A small gear motor stands on top of a torch lift and turns its screw; this part holds it in line. From the screw's axis and the motor's mounting face, the lift's back plate is 20 mm behind, with holes for M5 screws 37 mm to each side and 5 mm down. A sheet cover passes 45.5 mm to each side and 58 mm in front. The coupling's top is 13 mm down. The motor weighs 0.3 kg, has a 12 mm pilot 6 mm long and four M3 threads on a 31 mm circle, and twists with 0.76 N m at most. A switch cable, 3 mm thick, must come up 32 mm to the left and 28 mm in front. We need 120 a year.

The load is slight: 0.76 N m on four screws at 15.5 mm radius is 12 N each. Alignment and room decide the shape. It is a 90 x 78 mm plate that fills the cover's outline and so supports the sheet. At 10 mm thick it stays 3 mm above the coupling and still takes M5 threads in its rear edge, with 2.5 mm of metal on either side of them. Those threads, 12 mm deep, let the back plate hold it without a bracket. I mill it from 6061, so that the pilot's 12 mm seat and the four 3.4 mm motor holes come from one set-up and stay concentric. The cable's hole is 9 mm, wide enough for a plug-free cable to be drawn through easily. Upright corners are rounded 3 mm, and the aluminium is left bare.

CAD program (build123d, mm):

```python
"""Motor plate. The motor's mounting face is z = 0, the screw's axis stands at x = 0, y = -30, and the front is toward -y."""

import math
from itertools import product as combine
from build123d import *

UP = Rot(0, 0, 0)
FRONT, RIGHT, BACK, LEFT = (Rot(90, turn, 0) for turn in (0, 90, 180, -90))
CUT = Mode.SUBTRACT


def at(x=0, y=0, z=0, way=UP):
    return Pos(x, y, z) * way


def grid(xs, ys):
    return list(combine(xs, ys))


def ring(diameter, count, start=0):
    turns = [math.radians(start + 360 * k / count) for k in range(count)]
    return [(diameter / 2 * math.cos(a), diameter / 2 * math.sin(a)) for a in turns]


def on(face, spots):
    return [face * Pos(*spot) for spot in spots]


def each(*levels):
    """Every place of the last level, in every frame of the levels before it."""
    places = [Location()]
    for level in levels:
        places = [a * b for a in places for b in (level if isinstance(level, list) else [level])]
    return places


PITCH = {3: 0.5, 4: 0.7, 5: 0.8, 6: 1, 8: 1.25, 10: 1.5, 12: 1.75, 16: 2, 24: 3}
CLEAR = {3: 3.4, 4: 4.5, 5: 5.5, 6: 6.6, 8: 9, 10: 11, 12: 13.5, 16: 17.5}
LEAD_IN = 0.5
LIFTER_W = 90
LIFTER_D = 88
LIFTER_T = 10
BLOCK_R = 3
SCREW_Y = -30
LIFT_SENSOR = (32, -58)
LIFTER_EDGE = (-37, 37)
LIFT_MOTOR_SCREWS = ring(31, 4, 45)


def block(xs, ys, zs, mode=Mode.ADD, r=0):
    pad(at(sum(xs) / 2, sum(ys) / 2, zs[0]), xs[1] - xs[0], ys[1] - ys[0], zs[1] - zs[0], r, mode)


def pad(places, width, length, height, r=0, mode=Mode.ADD):
    with BuildSketch(*map(Plane, each(places))) as outline:
        RectangleRounded(width, length, r) if r else Rectangle(width, length)
    extrude(outline.sketch, height, mode=mode)


def boss(places, diameter, height, mode=Mode.ADD):
    with Locations(*each(places)):
        Cylinder(diameter / 2, height, align=(Align.CENTER, Align.CENTER, Align.MIN), mode=mode)


def turned(profile, places=UP, mode=Mode.ADD):
    """Revolves (radius, height) points about each place's z axis."""
    for place in each(places):
        with BuildSketch(Plane(place * FRONT)) as section:
            Polygon(*profile, align=None)
        revolve(section.sketch, Axis(place.position, Plane(place).z_dir), mode=mode)


def hole(places, diameter, depth):
    boss(each(places, at(z=-depth)), diameter, depth, CUT)


def lead_in(places, diameter, edge=LEAD_IN):
    turned([(0, 0), (diameter / 2 + edge, 0), (diameter / 2, -edge), (0, -edge)], places, CUT)


def seat(places, diameter, depth):
    hole(places, diameter, depth)
    lead_in(places, diameter)


def drilled(places, diameter, depth):
    """A blind hole that ends in the drill's point."""
    turned([(0, 0), (diameter / 2, 0), (diameter / 2, -depth), (0, -depth - 0.3 * diameter)], places, CUT)


def tapped(places, size, depth):
    """A blind thread, drilled three pitches deeper."""
    drilled(places, size - PITCH[size], depth + 3 * PITCH[size])
    hole(places, size, depth)


with BuildPart() as part:
    block((-LIFTER_W / 2, LIFTER_W / 2), (-LIFTER_D, -LIFTER_T), (-LIFTER_T, 0), r=BLOCK_R)
    seat(at(y=SCREW_Y), 12, LIFTER_T)
    hole(on(at(y=SCREW_Y), LIFT_MOTOR_SCREWS), CLEAR[3], LIFTER_T)
    hole(at(-LIFT_SENSOR[0], LIFT_SENSOR[1]), 9, LIFTER_T)  # for the switch cable
    tapped(on(at(0, -LIFTER_T, -LIFTER_T / 2, BACK), grid(LIFTER_EDGE, [0])), 5, 12)

result = part.part
```
